This cover closes a thermal louvre on a satellite's wall: it keeps twenty blades in their bearings and lets them swing up and uncover the black radiator plate beneath, which sheds the heat. Measure from the centre of the tray's underside, u along the blades and v across. The tray's walls stand at u = ±227.5 mm and are 31.5 mm high; their notches, open at the top, hold 3 mm journals with axes at 29.75 mm. The tray ends at v = ±231.5 mm. Blades are 19 mm wide, turn through 90 degrees, and have fins from 8.8 to 214.5 mm either side of u = 0; the outermost axes are at v = ±185.25 mm. A 16 mm actuator bar runs along u = 0. Six M4 posts end at 31.5 mm height, at (±216, ±223) and (±220, 0). The opening in the wall's blanket is 457 by 472 mm. Launch pulls the 0.53 kg of blades outward at 3 g. Thirty-two a year.

An open blade rises 9.5 mm above its axis, to 39 mm, so the cover must be a frame and not a lid. I cut it by laser from 1.5 mm aluminium 5052-H32, bend two sides down at 1.5 mm inside radius, brush the edges and paint it.

It measures 455 by 470 mm, 1 mm inside the blanket's opening all round. The top lies on the tray's walls and closes the notches with 0.25 mm over the journals. The bent sides close the tray's open ends and stop 2 mm above its underside.

Two windows of 446 by 207.5 mm pass the fins with 0.8 mm at the middle and 1 mm at the ends. The 16 mm strip between them covers the actuator. The corner posts stand right at the windows' corners, so a 7 mm ear is left in each for the screw to bear on. The blades push with only 0.53 × 3 × 9.81 = 16 N, shared by six screws.

The model, in CadQuery:

```python
"""Louvre cap. Drawn with x across the blades."""

import cadquery as cq

CLEAR = {3: 3.4, 4: 4.5, 5: 5.5, 6: 6.6, 8: 9, 12: 13.5}


def corners_of(x, y, centre=(0, 0)):
    return [(centre[0] + i * x, centre[1] + j * y) for i, j in ((1, 1), (-1, 1), (-1, -1), (1, -1))]


LOUVRE, LOUVRE_T, LOUVRE_BEND, LOUVRE_H, LOUVRE_BORDER = (455, 470), 1.5, 1.5, 31.5, 12
LOUVRE_SCREWS = corners_of(216, 223) + [(-220, 0), (220, 0)]
SPINE_W = 16


def bent(width, length, top, radius):
    """A block from z = 2 up to top, rounded along its two upper long edges."""
    return (
        cq.Workplane("XY", origin=(0, 0, 2))
        .box(width, length, top - 2, centered=(True, True, False))
        .edges("|Y and >Z")
        .fillet(radius)
    )


CAP_HALF = LOUVRE[1] / 2 - LOUVRE_T

near, far, ear = SPINE_W / 2, LOUVRE[0] / 2 - LOUVRE_BORDER, 7
end = LOUVRE[1] / 2 - LOUVRE_BORDER
window = [(end, near), (end, far - ear), (end - ear, far - ear), (end - ear, far)]
window += [(-x, y) for x, y in window[::-1]]

cap = bent(LOUVRE[1], LOUVRE[0], LOUVRE_H + LOUVRE_T, LOUVRE_BEND + LOUVRE_T).cut(
    bent(2 * CAP_HALF, LOUVRE[0] + 2, LOUVRE_H, LOUVRE_BEND)
)
for side in (-1, 1):
    cap = cap.cut(
        cq.Workplane("XY", origin=(0, 0, LOUVRE_H))
        .polyline([(x, side * y) for x, y in window])
        .close()
        .extrude(2, both=True)
    )
cap = cap.cut(
    cq.Workplane("XY", origin=(0, 0, LOUVRE_H - 1))
    .pushPoints([(y, x) for x, y in LOUVRE_SCREWS])
    .circle(CLEAR[4] / 2)
    .extrude(3)
)

result = cap
```
